The last link of a prosthetic thumb presses keys against the index finger, with 11 N in use and 26 N in the test. It turns through 70 degrees on a fixed 3 mm pin, the datum, in a socket 14.8 mm wide and 7.6 mm in radius, round a spool 9 mm long with a 10 mm rim and a spring of 11 mm outside diameter with a 7 mm moving leg; a 1 mm line leaves the spool 3 mm under the pin and 2.9 mm to the side away from the little finger, and ends in a hollow M3 screw that needs a 4 by 4 mm insert and whose 4.5 mm head reaches 4.8 mm above its seat. The surface that it lands on, through an 11 by 7 mm rubber pad, slopes 10 degrees toward the thumb's back at the nose and lies 8 degrees toward the little finger; 50 a year.

The landing decides the form. The tip is cranked 8 degrees toward the little finger, and the seat for the rubber is cut at 10 degrees, so the pad lands flat. Its middle has a lever of about 21 mm about the pin, and the body ends 30 mm from it in a rounded nose.

ABS, printed, suits a shape that is skewed in two planes; only the pin hole is reamed afterwards, to 3.1 mm, so that the tip runs on its pin.

The root is a tongue 14.2 mm wide, 0.3 mm a side narrower than its socket. A slot of 9.4 mm, open on the palm side, takes spool and spring, with a slit for the spring's fixed leg.

From the spool a 2.4 mm tunnel runs straight to the nose. There a well 5 mm wide and 6.2 mm deep has the insert in its floor and sinks the screw's head below the skin, where a screwdriver still reaches it.

The model, in CadQuery:

```python
"""Thumb tip."""

import math
import cadquery as cq

PLAY = 0.3  # beside a printed face that moves
RUNNING_FIT = 0.1  # a pin in a bore that turns on it
LEAD_IN = 0.4
M3_CLEAR = 3.4
INSERT_D = 4
INSERT_L = 4
FAR = 15  # past the skin of any link
LINE_D = 1  # the pull line, of braided polyethylene, which is the thumb's tendon too
CHEEK_PLAY, SPOOL_PLAY, FLANGE_W, CORD_PLAY, CORD_WAY = 0.4, 0.2, 0.5, 0.2, 1.4  # CORD_WAY: how much wider a tunnel is than its cord
TONGUE, CHEEK, CROWN, WIDTH, SLOT, PIN_D = 7.2, 5, 1.4, 14.2, 9.4, 3
SPOOL_ARM = 3
SPRING_WIRE, SPRING_OUTER, SPRING_TURNS, SPRING_LEG = 0.9, 11, 5, 7
COIL_GAP, COIL_PLAY = 0.02, 0.5  # close wound; the coil grows as its joint straightens
LEG_PLAY = 0.5
THUMB_BASE_BENT = 60
TRAVEL, BENT = 70, 40  # the thumb comes to lie on the index finger
HOOD_LIP, HOOD_WINDOW = -1.2, (-3.2, -0.6)
STUB_X = -8
OUTLINE = [(STUB_X, 9.2), (0, 9.3), (7, 8.9), (15, 7.9), (24, 6.3), (29, 3.4), (30, 0)]
CRANK, DROP, REACH = 8, 9, 21.2
ANCHOR_DEPTH, ANCHOR_WELL_D = 6.2, 5
TIP_PAD_SLOPE = THUMB_BASE_BENT + BENT - 90  # degrees; in the fist the thumb's pad lies parallel to the index finger's middle link
TENSION_SHANK_L = 6

groove_w = 2 * LINE_D + CORD_PLAY  # for two strands side by side
sheave_w = groove_w + 2 * FLANGE_W
sheave_z = -(SLOT / 2 - SPOOL_PLAY - sheave_w / 2)
coil_z = (SPOOL_PLAY + sheave_w) / 2
leg_z = -(SPRING_TURNS + BENT / 360) * (SPRING_WIRE + COIL_GAP) / 2  # from the middle of the coil to its fixed leg, which lies beside the sheave
under_sheave = cq.Vector(0, -SPOOL_ARM, sheave_z)  # where the tendon meets the sheave


def barrel(radius, width, crown):
    """A crowned roller about the pin: a tongue, or the socket for it."""
    return (
        cq.Workplane("YZ")
        .moveTo(0, -width / 2)
        .lineTo(radius - crown, -width / 2)
        .threePointArc((radius, 0), (radius - crown, width / 2))
        .lineTo(0, width / 2)
        .close()
        .revolve(360, (0, 0), (0, 1))
    )


def sector():
    """What the other link sweeps: from the straight stop on the back to the mitre on the palm side."""
    mitre = FAR * math.tan(math.radians(TRAVEL / 2))
    corners = [(0, 0), (mitre, -FAR), (-FAR, -FAR), (-FAR, FAR), (0, FAR)]
    return cq.Workplane("XY").polyline(corners).close().extrude(FAR, both=True)


def pin_bore(diameter, face_z):
    """Right through, with a lead-in on the side that the pin comes from."""
    r = diameter / 2
    return (
        cq.Workplane("XZ")
        .polyline([(0, -FAR), (r, -FAR), (r, face_z - LEAD_IN), (r + LEAD_IN, face_z), (r + LEAD_IN, FAR), (0, FAR)])
        .close()
        .revolve(360, (0, 0), (0, 1))
    )


def tongue_cutter():
    """Leaves a tongue at the root of a link, open on the palm side for spool and spring. Where they leave room it has a hood, slit for the fixed leg."""
    seat, mouth = SPRING_OUTER / 2, SPRING_LEG + LEG_PLAY
    slit = coil_z + leg_z
    cutter = sector()
    for side in (1, -1):
        cheek = cq.Workplane(cq.Plane((0, 0, side * WIDTH / 2), (-1, 0, 0), (0, 0, side)))
        cutter = cutter.union(cheek.circle(CHEEK + CHEEK_PLAY).extrude(FAR - WIDTH / 2))
    cutter = cutter.cut(barrel(TONGUE, WIDTH, CROWN))

    coil_room = cq.Workplane("XY").circle(seat + COIL_PLAY).extrude(SLOT / 2, both=True)
    palm_opening = (
        cq.Workplane("XY")
        .polyline([(-FAR, HOOD_LIP), (-FAR, -FAR), (mouth, -FAR), (mouth, seat), (0, seat), (0, HOOD_LIP)])
        .close()
        .extrude(SLOT / 2, both=True)
    )
    leg_slit = (
        cq.Workplane("XY")
        .box(FAR, FAR, SPRING_WIRE + 2 * PLAY, centered=(False, False, True))
        .translate((HOOD_WINDOW[1] - FAR, HOOD_LIP, slit))
    )
    window = (
        cq.Workplane("XY")
        .box(HOOD_WINDOW[1] - HOOD_WINDOW[0], FAR, SLOT / 2, centered=False)
        .translate((HOOD_WINDOW[0], HOOD_LIP, slit))
    )
    return (
        cutter.union(coil_room.union(palm_opening))
        .union(leg_slit)
        .union(window)
        .union(pin_bore(PIN_D + RUNNING_FIT, WIDTH / 2))
    )


def spindle(outline):
    """A round link through (along, radius) points."""
    points = [(x, -r) for x, r in outline]
    start = (points[1][0] - points[0][0], points[1][1] - points[0][1])
    return (
        cq.Workplane("XY")
        .spline(points, tangents=[start, (0, 1)])
        .lineTo(points[0][0], 0)
        .close()
        .revolve(360, (0, 0), (1, 0))
    )


# The floor of the well for the tension screw, facing out of the tip, in line with the tendon as it leaves the last sheave.
crank = math.radians(CRANK)
nose = cq.Vector(OUTLINE[-1][0] * math.cos(crank), 0, OUTLINE[-1][0] * math.sin(crank))
tendon = (nose - under_sheave).normalized()
anchor = nose - tendon * ANCHOR_DEPTH
anchor_seat = cq.Plane(origin=anchor, normal=tendon)

below_pad = (
    cq.Workplane("XZ", origin=(REACH, -DROP, 0))
    .rect(6 * FAR, 6 * FAR)
    .extrude(FAR)
    .rotate((0, 0, 0), (0, 1, 0), -CRANK)
    .rotate((0, 0, 0), (0, 0, 1), TIP_PAD_SLOPE)
)

result = (
    spindle(OUTLINE)
    .rotate((0, 0, 0), (0, 1, 0), -CRANK)
    .cut(below_pad)
    .cut(tongue_cutter())
    .cut(cq.Workplane(anchor_seat).circle(ANCHOR_WELL_D / 2).extrude(FAR))
    .cut(cq.Workplane(anchor_seat).circle(INSERT_D / 2).extrude(-INSERT_L))
    .cut(cq.Workplane(anchor_seat).circle(M3_CLEAR / 2).extrude(-(TENSION_SHANK_L + 0.5)))
    .cut(cq.Workplane(anchor_seat).circle((LINE_D + CORD_WAY) / 2).extrude(-(anchor - under_sheave).Length))
)
```
